This is the top cover of a small four-rotor drone. Datum: the flat seam with the lower shell (z = 0) and the craft's middle.

- Seam outline: four arms at 90 degrees, half widths 17.1 mm at 26 mm out, 10.8 at 45, 7.9 at 71 and 12.2 at 90, where round pods centre on the rotors. A small nose on each pod ends 14.1 mm outward of the rotor axis.
- Screws, 1.4 mm, come from below. In each pod there are three, at 9.35 mm to either side of the rotor axis and 9.8 mm outward; they clamp a drive whose ears end at z = -0.5, and their tips reach 2.5. One per arm, 34 mm out, rises from a seat at 2.5 to 6.5.
- In each pod a 14.8 mm gear reaches z = 3.5. Its stem, 3.1 mm thick at z = 8.2, passes out; the propeller's hub starts at 9.2. The motor's pinion, 3.5 mm across and 8.55 mm inward of the rotor axis, reaches z = 3.7.
- Plug leads arch to z = 12.5 within 23 mm of the middle. Midway between the rear arms a switch knob, 2 mm square, slides 2 mm sideways at z = 3.7.
- Motors need air, and propeller guards may be added later.
- 50,000 a year; falls from 1 m.

Every fixing comes from below and the outline is set at the seam, so I make one domed ABS moulding, parted at the seam and gated there at the pods. The canopy then carries no gate scar.

Walls are 1.0 mm, rising to 1.35 mm along the crest of the body and pods. Bosses 3.1 mm across at the tip, with 1.1 mm pilots, reach down to the drive's ears and the arm seats. They give the screws 3 mm of thread in the pods and 4 mm in the arms.

A collar rises round each stem to z = 8.8, 0.4 mm short of the propeller's hub. Its bore is 3.7 mm at the top and widens downward, clearing the stem by about 0.35 mm at the closest point.

Round the collar stand two bosses with 1.8 mm holes for a guard's pegs, tied in by a bowed wall and spokes.

The vents are 1.3 mm slots cut along the mould's draw, so they need no slides. They stop on a sill 3 mm above the seam, which leaves the arms' rim unbroken. A notch about 4.6 mm wide in the rim at the tail frees the switch knob.

The model, in CadQuery:

```python
"""Upper shell. The seam, z = 0 in the brief, lies at z = 30.5 here."""

import math
import cadquery as cq

DIAGONAL = 180
ROTOR_R = DIAGONAL / 2
ARMS = {"front right": 225, "front left": 315, "rear left": 45, "rear right": 135}
SEAM = 30.5
WALL = 1.0
DRAFT = 0.7
RIM = [(21, 21), (26, 17.1), (33, 13.9), (45, 10.8), (55, 9.1), (65, 8.2), (71, 7.9), (75, 8), (78, 8.5), (81, 9.6), (85, 11.4), (ROTOR_R, 12.2)]
CREST = [(0, 47.4, 2), (15, 46.3, 2), (30, 43.1, 2), (45, 40, 2), (55, 38, 2), (65, 36.6, 2), (73, 36, 2), (81, 36.2, 2.2), (ROTOR_R, 36.4, 2.7)]
CREASE = [(0, 0.21, 1.1, 3.4), (20, 0.3, 1, 3.2), (34, 0.41, 0.7, 2.6), (48, 0.49, 0.4, 1.6), (60, 0.54, 0.2, 0.7), (68, 0.55, 0, 0), (ROTOR_R, 0.55, 0, 0)]
CREASE_INSET = 0.02
STATIONS = [*range(0, 68, 4), *range(68, 89, 2), 89, 89.7, ROTOR_R]
RIM_LEAN = 0.03
ROOF_GAIN = [(16, 0.35), (28, 0), (58, 0), (71, 0.35)]  # (distance, share): the shells are thicker along the crest of body, necks and pods
POD_NOSE = [(8, 3.9), (11.5, 3.2), (13.3, 2.1), (14.1, 0)]  # (x, radius)
COLLAR = [(1.6, 35), (3.3, 35), (3.2, 38), (2.8, 39.3), (1.6, 39.3)]  # (radius, z)
COLLAR_BORE, COLLAR_GUSSETS = 3.7, (130, 180, 230)
CROWN_R, CROWN_Z, CROWN_LUGS, CROWN_LUG = 5.8, 37.1, (-108, 0, 108), (3, 2.2)
GUARD_ANGLE, GUARD_BOSS, GUARD_HOLE = 64, 4, 1.8  # two bosses on each pod take a propeller guard's pegs
PINION_WINDOW = 3.2
VENT_W = 1.3
ARM_VENTS = [(45 + 3.4 * k, 6.4) for k in range(4)]  # (s, inner end)
POD_VENTS = [(78 + 3.6 * k, 4.6 + k) for k in range(3)]
VENT_SILL = 33.5
SCREW_L = 5
PILOT = 1.1
BOSS = 3.1
POD_SCREW_W, POD_SCREW_X, POD_SCREW_Z = 9.35, 9.8, 28
POD_SCREWS = [(0, -POD_SCREW_W), (0, POD_SCREW_W), (POD_SCREW_X, 0)]
BODY_SCREW_S, BODY_SCREW_Z = 34, 32
RIB = 1.0
ARM_RIBS = [(42, 8, 10.1), (62, 5.2, 7.1)]  # (distance of a cross rib from the middle, two values not used here)
MODULE = 0.3
PINION_TEETH = 9
WHEEL_TEETH = 48
CENTRES = MODULE * (PINION_TEETH + WHEEL_TEETH) / 2
EAR_Z = 29
EAR_T = 1
BOARD_REAR = 26.5
BOARD_T = 0.8
BOARD_Z = 31.2
BOARD_TOP = BOARD_Z + BOARD_T  # the switch stands on this face
SWITCH, KNOB, SWITCH_TRAVEL = (8.6, 4.4, 4.4), (2, 4), 2
ARM_PLACES = [cq.Location((0, 0, 0), (0, 0, 1), a) for a in ARMS.values()]
PODS = [place * cq.Location((ROTOR_R, 0, 0)) for place in ARM_PLACES]


def through(rows, x, column=1, level=False):
    """The value at x on a smooth curve through the rows that never overshoots them; level: it ends flat."""
    xs, ys = [r[0] for r in rows], [r[column] for r in rows]
    rates = [(ys[k + 1] - ys[k]) / (xs[k + 1] - xs[k]) for k in range(len(xs) - 1)]
    slopes = [0 if level else rates[0], *(2 * p * q / (p + q) if p * q > 0 else 0 for p, q in zip(rates, rates[1:])), 0 if level else rates[-1]]
    k = min(max(sum(start <= x for start in xs) - 1, 0), len(rates) - 1)
    h = xs[k + 1] - xs[k]
    t = min(max((x - xs[k]) / h, 0), 1)
    return (1 + 2 * t) * (1 - t) ** 2 * ys[k] + t * (1 - t) ** 2 * h * slopes[k] + t * t * (3 - 2 * t) * ys[k + 1] + t * t * (t - 1) * h * slopes[k + 1]


def polar(radius, angle):
    return radius * math.cos(math.radians(angle)), radius * math.sin(math.radians(angle))


def about(middle, size):
    return middle - size / 2, middle + size / 2


def peg(x, y, d, tip, root, draft=DRAFT):
    """A round boss or core pin along z, d across at its tip and drafted toward its root."""
    start, way, length = cq.Vector(x, y, tip), cq.Vector(0, 0, root - tip), abs(root - tip)
    if draft:
        return cq.Solid.makeCone(d / 2, d / 2 + length * math.tan(math.radians(draft)), length, start, way)
    return cq.Solid.makeCylinder(d / 2, length, start, way)


def rib(xs, ys, tip, root):
    """A square rib along z, drafted from its tip toward its root."""
    more = 2 * abs(root - tip) * math.tan(math.radians(DRAFT))
    length, width, up = abs(xs[1] - xs[0]), abs(ys[1] - ys[0]), tip > root
    corner = (min(xs) - more / 2, max(ys) + more / 2 if up else min(ys) - more / 2, root)
    wedge = cq.Solid.makeWedge(length + more, abs(root - tip), width + more, more / 2, more / 2, length + more / 2, width + more / 2)
    return wedge.moved(cq.Location(corner, (1, 0, 0), 90 if up else -90))


def copies(places, shapes):
    return cq.Workplane().newObject([shape.moved(place) for place in places for shape in shapes])


def waist_share(s):
    """1 in the body, where the sections of neighbouring arms bend to meet, and 0 out on the arm."""
    return through([(35, 1), (68, 0)], s, level=True)


def rim(wall):
    ways = [cq.Vector(1, -1), *(cq.Vector(b) - cq.Vector(a) for a, b in zip(RIM, RIM[2:])), cq.Vector(1, 0)]
    spots = [cq.Vector(p) + way.normalized().cross(cq.Vector(0, 0, 1)) * wall for p, way in zip(RIM, ways)]
    spots.append(spots[-1] + cq.Vector(5, -0.2))  # the rim runs on into the pod's round end without a kink
    return [(p.x ** 2 - waist_share(p.x) * p.y ** 2, p.x * p.y) for p in spots]


RIMS = {wall: rim(wall) for wall in (0, WALL)}


def outward(s, w, wall=0):
    """0 on an arm's crest, 1 on the rim."""
    return s * w / through(RIMS[wall], s * s - waist_share(s) * w * w, level=True)


def skin_z(s, w, wall=0):
    distance = math.sqrt(s * s + waist_share(s) * w * w)
    crest, fullness = (through(CREST, distance, k, level=True) for k in (1, 2))
    rise = math.sqrt(max(1 - outward(s, w, wall) ** fullness, 0) + RIM_LEAN ** 2) - RIM_LEAN
    roof = wall * (1 + through(ROOF_GAIN, distance, level=True) * through([(0.3, 1), (0.62, 0)], outward(s, w, wall), level=True))
    return SEAM + (crest - SEAM - roof) * rise / (math.hypot(1, RIM_LEAN) - RIM_LEAN)


def crease(s, w, wall):
    """The crease beside that spot: its place between crest and rim, its lift, and the cove under it."""
    rows = [(along ** 2, *rest) for along, *rest in CREASE]
    place, lift, cove = (through(rows, s * s - waist_share(s) * w * w, k, level=True) for k in (1, 2, 3))
    return place - CREASE_INSET * wall, lift * (1 - CREASE_INSET * wall / place) ** 2, cove


def skin_section(s, wall, creased):
    """Two curves: from the crest to the crease's line, and on to the rim. The sections fan from 45 degrees at the waist to square on the arm."""
    ds, dw = polar(1, 45 + 45 * math.sin(math.pi / 2 * min(s / 68, 1)))

    def reach(goal):
        near, far = 0, 40
        while far - near > 1e-9:
            mid = (near + far) / 2
            near, far = (mid, far) if outward(s + mid * ds, mid * dw, wall) < goal(s + mid * ds, mid * dw) else (near, mid)
        return far

    def at(turn):
        plan = s + far * math.sin(turn) * ds, far * math.sin(turn) * dw
        out, (place, lift, cove) = outward(*plan, wall), crease(*plan, wall)
        u = (out - place) / (1 - place)
        more = (lift * (1 - u) - cove * u) * (1 - u) ** 2 if u > 0 else lift * (out / place) ** 2
        return cq.Vector(*plan, skin_z(*plan, wall) + creased * more)

    far, curves = reach(lambda *plan: 1), []
    knee = math.asin(reach(lambda *plan: crease(*plan, wall)[0]) / far)
    for start, end, steps in ((0, knee, 4), (knee, math.pi / 2, 8)):
        step = (end - start) / steps
        spots = [at(start + k * step) for k in range(steps + 1)]
        ways = [(at(start + step / 100) - spots[0]) * 100, (spots[-1] - at(end - step / 100)) * 100]
        if start:
            spots[-1] = cq.Vector(spots[-1].x, spots[-1].y, SEAM)
            ways[-1] = cq.Vector(RIM_LEAN * ds, RIM_LEAN * dw, -1) * abs(spots[-2].z - SEAM)
        curves.append(cq.Edge.makeSpline(spots, tangents=ways, parameters=list(range(steps + 1)), scale=False))
    return curves


def pod_end(edges):
    """The round end of a pod: the arm's last half section, turned about the rotor's axis."""
    spots = [p for e in edges for p in (e.startPoint(), e.endPoint())]
    top, low = max(spots, key=lambda p: p.z), min(spots, key=lambda p: p.z)
    middle = cq.Vector(ROTOR_R, 0, SEAM)
    outline = cq.Wire.assembleEdges([*edges, cq.Edge.makeLine(low, middle), cq.Edge.makeLine(middle, top)])
    half = cq.Solid.revolve(cq.Face.makeFromWires(outline), 180, cq.Vector(ROTOR_R, 0, 0), cq.Vector(ROTOR_R, 0, -1))
    return [f for f in half.Faces() if f.geomType() == "REVOLUTION"]


def skin(wall=0):
    """The X body above the seam as one solid; with a wall, the room inside it."""
    sections = [
        cq.Wire.assembleEdges([*skin_section(s, wall, True), *(e.mirror("XZ") for e in skin_section(s, wall, False))])
        for s in STATIONS
    ]
    arm = cq.Solid.makeLoft(sections)
    end = [e for e in arm.Edges() if e.positionAt(0.5).x > ROTOR_R - 0.01 and e.positionAt(0.5).y > 0]
    faces = [f.rotate(cq.Vector(0, 0, 0), cq.Vector(0, 0, 1), 45) for f in (*arm.Faces(), *pod_end(end))]
    faces += [f.mirror("YZ") for f in faces]
    faces += [f.mirror("XZ") for f in faces]
    seam = [e for f in faces for e in f.Edges() if abs(e.positionAt(0.5).z - SEAM) < 0.01]
    floor = cq.Face.makeFromWires(cq.Wire.assembleEdges(seam))
    return cq.Solid.makeSolid(cq.Shell.makeShell([*faces, floor])).fix()


def pod_nose(wall=0):
    """The half of the small nose at the end of a pod that lies above the seam."""
    spots = [(x - wall * (1 - r / POD_NOSE[0][1]), max(r - wall, 0)) for x, r in POD_NOSE]
    return (
        cq.Workplane(origin=(0, 0, SEAM))
        .spline(spots, tangents=[(1, -0.1), (0, -1)])
        .lineTo(spots[0][0], 0)
        .close()
        .revolve(180, (0, 0, 0), (1, 0, 0))
    )


def upper_vents():
    """The slots in the flanks of the upper arms and beside the pods; each ends on a sill."""
    slots = (
        cq.Workplane(origin=(0, 0, VENT_SILL))
        .pushPoints([(s, side * (w + 3)) for s, w in ARM_VENTS + POD_VENTS for side in (1, -1)])
        .slot2D(6, VENT_W, 90)
        .extrude(8, taper=-DRAFT)
    )
    return copies(ARM_PLACES, slots.solids().vals())


def switch_notch():
    return rib(about(0, KNOB[0] + SWITCH_TRAVEL + 0.6), (BOARD_REAR, BOARD_REAR + 5), BOARD_TOP + (SWITCH[2] + KNOB[0]) / 2 + 0.3, SEAM - 1)


guards = [polar(CROWN_R, side * GUARD_ANGLE) for side in (-1, 1)]
vents, foot = upper_vents(), SEAM + 4

pod_top = cq.Workplane("XZ").polyline(COLLAR).close().revolve(360, (0, 0, 0), (0, 1, 0))

# the crown: a bowed wall from one guard boss to the other, lugs, and spokes and gussets to the collar
inner, outer = about(CROWN_R, RIB + 0.5)
lean = (CROWN_Z - 0.2 - foot) / math.tan(math.radians(87))
crown = (
    cq.Workplane("XZ")
    .polyline([(inner, foot), (outer, foot), (outer - lean, CROWN_Z - 0.2), (inner + lean, CROWN_Z - 0.2)])
    .close()
    .revolve(2 * GUARD_ANGLE, (0, 0, 0), (0, 1, 0))
    .rotate((0, 0, 0), (0, 0, 1), -GUARD_ANGLE)
)
pod_top = pod_top.union(crown)
pod_top = pod_top.union(cq.Workplane().newObject([peg(*p, GUARD_BOSS, CROWN_Z, foot, 3) for p in guards]))

lug_foot = cq.Sketch().rect(CROWN_LUG[0] + 0.4, CROWN_LUG[1] + 0.4).vertices().fillet(0.9)
lug_top = cq.Sketch().rect(*CROWN_LUG).vertices().fillet(0.9)
lug = cq.Workplane().placeSketch(lug_foot, lug_top.moved(cq.Location((0, 0, CROWN_Z - foot)))).loft(ruled=True)
lug_places = [cq.Location((*polar(CROWN_R + 0.4, a), foot), (0, 0, 1), a) for a in CROWN_LUGS]
pod_top = pod_top.union(copies(lug_places, lug.solids().vals()))

spoke = rib((2.5, CROWN_R + 2.5), about(0, RIB), CROWN_Z - 0.3, foot - 0.3)
spoke_places = [cq.Location((0, 0, 0), (0, 0, 1), a) for a in (-GUARD_ANGLE, 0, GUARD_ANGLE)]
pod_top = pod_top.union(copies(spoke_places, [spoke]))

gusset = (
    cq.Workplane("XZ")
    .polyline([(2.2, foot), (5.2, foot), (5, CROWN_Z - 0.7), (2.2, COLLAR[-1][1] - 0.3)])
    .close()
    .extrude(RIB / 2, both=True)
)
for a in COLLAR_GUSSETS:
    pod_top = pod_top.union(gusset.rotate((0, 0, 0), (0, 0, 1), a))
pod_top = pod_top.union(pod_nose())

room = cq.Workplane(obj=skin(WALL)).union(copies(PODS, pod_nose(WALL).solids().vals()))
# screw bosses and cross ribs
room = (
    room.cut(copies(PODS, [peg(*p, BOSS, EAR_Z + EAR_T, SEAM + 7) for p in POD_SCREWS]))
    .cut(copies(ARM_PLACES, [peg(BODY_SCREW_S, 0, BOSS, BODY_SCREW_Z + WALL, SEAM + 16)]))
    .cut(copies(ARM_PLACES, [rib(about(s, RIB), (-12, 12), skin_z(s, 0, WALL) - 1.8, SEAM + 14) for s, *_ in ARM_RIBS]))
)

holes = [peg(0, 0, COLLAR_BORE, COLLAR[-1][1], SEAM + 2, 5), peg(-CENTRES, 0, PINION_WINDOW, SEAM + 8, SEAM + 2, 0)]
holes += [peg(*p, GUARD_HOLE, SEAM + 8, SEAM + 2, 0) for p in guards]
holes += [peg(*p, PILOT, POD_SCREW_Z + SCREW_L + 0.5, EAR_Z, 0) for p in POD_SCREWS]
shell = (
    cq.Workplane(obj=skin())
    .union(copies(PODS, pod_top.solids().vals()))
    .cut(room)
    .union(copies(PODS, [peg(*p, BOSS, EAR_Z + EAR_T, SEAM) for p in POD_SCREWS]))
    .cut(copies(PODS, holes))
    .cut(copies(ARM_PLACES, [peg(BODY_SCREW_S, 0, PILOT, BODY_SCREW_Z + 8, BODY_SCREW_Z, 0)]))
    .cut(vents)
    .cut(cq.Workplane(obj=switch_notch()))
)

result = shell
```
